At each end of an overhead pipe rail a hydraulic buffer stops a gantry that has overrun its switches. Design the bracket that holds the buffer on the rail.

The rail is 60.3 mm pipe. The buffer lies parallel to it, with its axis 90 mm to the side at the same height, because it has to meet a post there. The buffer's body is threaded M36 x 1.5 all along. It comes with two lock nuts, 46 mm across and 10 mm high, and we adjust it lengthwise at installation. The buffer pushes along the rail with 2.2 kN.

The rail is galvanised after everything permanent is on it, and hangs in a damp greenhouse. Each gantry's rails have four, so 80 a year.

One flat plate across the rail does the job: S355, 8 mm thick, laser cut, slipped over the pipe, welded to it and galvanised with it. 2 inch pipe to EN 10255 may measure up to 60.8 mm, and over that a 60.7 mm hole, with 0.2 mm all round a pipe of exactly 60.3 mm, wouldn't slide: it would be 0.1 mm too small. So the hole is 61.2 mm, which leaves 0.2 mm all round the thickest pipe. Round a pipe of exactly 60.3 mm the gap is 0.45 mm, which the weld still closes. The weld runs all round on both faces, so that no pickling acid stays in the gap and weeps out as rust.

The buffer passes through a 37 mm hole, 90 mm to the side, and its two nuts clamp the plate between them. Turning them adjusts it lengthwise, so no thread has to survive the zinc.

The push bends the plate where it leaves the pipe. The lever is 60 mm, so the moment is 132 N m. The plate is 80 mm wide there: W = 80 x 8²/6 = 853 mm³, which gives 155 MPa. In S355 that leaves a factor of more than two. Toward the buffer it tapers to 56 mm, which still backs the 46 mm nuts fully. The corners have a 15 mm radius.

The part in CadQuery (millimetres):

```python
"""Rail stop, lying flat: the rail's axis is z, and the buffer's side is +x."""

import cadquery as cq

MID_Y = -90  # the wheels all overhang one way, so each rail lies this far to one side of its posts
RAIL_D, RAIL_D_OVER = 60.3, 0.5  # 2 inch pipe, and how much thicker EN 10255 lets it be
END_BUFFER_D = 36
END_BUFFER_Y = -MID_Y  # from the rail's axis to the middle of the posts
RAIL_STOP_T, RAIL_STOP_ENDS = 8, (40, 28)  # half widths at the pipe and at the buffer

root, ear = RAIL_STOP_ENDS
result = (
    cq.Workplane("XY")
    .polyline([(-root, -root), (root, -root), (END_BUFFER_Y + ear, -ear), (END_BUFFER_Y + ear, ear), (root, root), (-root, root)])
    .close()
    .extrude(RAIL_STOP_T)
    .edges("|Z")
    .fillet(15)
    .faces(">Z")
    .workplane(origin=(0, 0, 0))
    .hole(RAIL_D + RAIL_D_OVER + 0.4)  # slides over the thickest pipe
    .faces(">Z")
    .workplane(origin=(END_BUFFER_Y, 0, 0))
    .hole(END_BUFFER_D + 1)
)
```
